When a robot's arm reaches the top of its lift, a nut on an upright Tr16 screw has come down close to the screw's lower bearing unit. If the limit switch fails, this part has to stop the nut. The datum is the unit's top face. There the screw's bearing ring, 16 mm across, turns flush with the face, and the fixed housing begins at 18 mm diameter. The nut's body is 22 mm across, and its lower end stands 14.2 mm above the datum at the end of normal travel. The switch is damaged if the nut goes 0.5 mm further. At its current limit the motor drives the nut down with about 940 N. The place is dry, inside the torso; 300 a year.

Only the length is critical here. The nut must run free to 14.2 mm and be stopped before 13.7 mm, so I make a plain sleeve 13.8 mm long that stands loose round the screw. The drawing must give this length +0.2/0 mm, zinc included: at the usual ±0.2 mm a sleeve could come out at 13.6 mm, and the nut would damage the switch before it landed.

Its bore is 16.5 mm, which clears the 16 mm thread. With a 0.3 mm chamfer the end face starts at about 17 mm diameter, outside the turning ring, so the sleeve rests on the fixed housing alone and isn't dragged round. The outside matches the nut's 22 mm.

The smallest contact is with the housing, between 18 and 21.4 mm diameter, or 105 mm². The 940 N press it with 9 MPa, which is little for mild steel. Turning from bar and parting off gives the length in one clamping, and thin zinc keeps it from rusting.

The part in OpenSCAD (millimetres):

```openscad
// Stop sleeve. Stands round the lift screw on its support: the nut lands on it, as the hard stop of the raised arm.

$fn = 96;

INCH = 25.4;
SPACER_EDGE = 0.3;
SUPPORT_FLANGE_T = 10;
FEED_NUT = [16, 22, 42, 6, 30, 32];  // thread, body, flange, flange thickness, length, bolt circle; the thread is Tr16 of pitch 4
SHOULDER_Z = 1108;
LIFT_RANGE = 20;
LEVER_L = 64;
LIFT_SUPPORT_Z = 1058;
LIFT_OVERRUN = 0.4;
FORK_GAP = 45.5;
LIFT_STROKE = 2 * LEVER_L * tan(LIFT_RANGE / 2);
TRUNNION_Z = SHOULDER_Z + LIFT_STROKE / 2;
TRUNNION = [FORK_GAP - 2, 1.25 * INCH, 0.75 * INCH];

LIFT_NUT_Z = TRUNNION_Z + TRUNNION[2] / 2;
STOP_SLEEVE_L = LIFT_NUT_Z + FEED_NUT[3] - FEED_NUT[4] - LIFT_STROKE - LIFT_OVERRUN - LIFT_SUPPORT_Z - SUPPORT_FLANGE_T;
STOP_SLEEVE = [FEED_NUT[0] + 0.5, FEED_NUT[1], round(STOP_SLEEVE_L * 10) / 10];  // bore, diameter, length


// The half section (radius, z) of a sleeve, to revolve about Z.
module sleeve_profile(bore, d, length, edge = SPACER_EDGE) {
    r = bore / 2;
    big = d / 2;
    polygon([
        [r + edge, 0], [big - edge, 0],
        [big, edge], [big, length - edge],
        [big - edge, length], [r + edge, length],
        [r, length - edge], [r, edge]
    ]);
}

module spacer(bore, d, length) {
    rotate_extrude()
        sleeve_profile(bore, d, length);
}

spacer(STOP_SLEEVE[0], STOP_SLEEVE[1], STOP_SLEEVE[2]);
```
